- Job: hold a fixed wheel axle up in its carrier, stop it from turning, and let the wheel drop out downward when removed.
- Datum: axle centre, z up.
- The axle is 15 mm, with a downward flat 6.5 mm below centre, 7.4 mm wide and 28 mm long.
- The carrier is 30 mm thick along the axle. Its face 6.0 mm below centre has two M6 threads, 12 mm deep, 13.5 mm to each side of the axle.
- Room: a recess 44 mm wide across the axle, open below, 23 mm deep from that face.
- Motor torque peaks at 12 N m. The wheel pushes up with 313 N, 37 mm outside the carrier.
- Quantity: 400 a year, used indoors near wet floors.

A flat plate does this job, so it is laser-cut from 9.53 mm S235, drilled and zinc-plated. It measures 25 x 42 mm with 4 mm corners. The 25 mm keeps it on the axle's 28 mm flat, and the 42 mm fits the 44 mm recess.

It bears on the flat at 6.5 mm, while the carrier's face lies at 6.0. The 0.5 mm gap makes sure that the screws press on the axle and not on the carrier.

To turn, the axle must lift the plate by the edge of its flat, 3.7 mm from centre: 12/0.0037 = 3.2 kN. Over the 27 mm between the screws that bends the plate with 3,240 x 27/4/378 = 58 MPa, of 235. The overhung wheel tips the axle about the carrier's outer edge, 15 mm from the line of the screws, and adds 313 x 37/15 = 0.77 kN. That makes 4.0 kN in all, or 72 MPa, and asks for 2.0 kN from each screw. The same sum limits the screws to about 6.5 kN each, so they need a torque setting: 5 N m, which gives 5/(0.2 x 6) = 4.2 kN each.

Two 6.6 mm holes pass the M6 screws.

The part in CadQuery (millimetres):

```python
"""Axle clamp. Presses on the axle's flat and takes the motor's torque. Its upper face is z = 0, 6.5 mm below the axle's centre; the axle runs along x."""

import cadquery as cq

CLEAR = {3: 3.4, 4: 4.5, 5: 5.5, 6: 6.6}
CLAMP_W = 25
CLAMP_L = 42
CLAMP_T = 9.53
CLAMP_SCREW = 13.5

clamp_screws = [(0, -CLAMP_SCREW), (0, CLAMP_SCREW)]

clamp = (
    cq.Workplane("XY")
    .rect(CLAMP_W, CLAMP_L)
    .extrude(-CLAMP_T)
    .edges("|Z")
    .fillet(4)
    .cut(cq.Workplane("XY").pushPoints(clamp_screws).circle(CLEAR[6] / 2).extrude(-CLAMP_T))
)

result = clamp
```
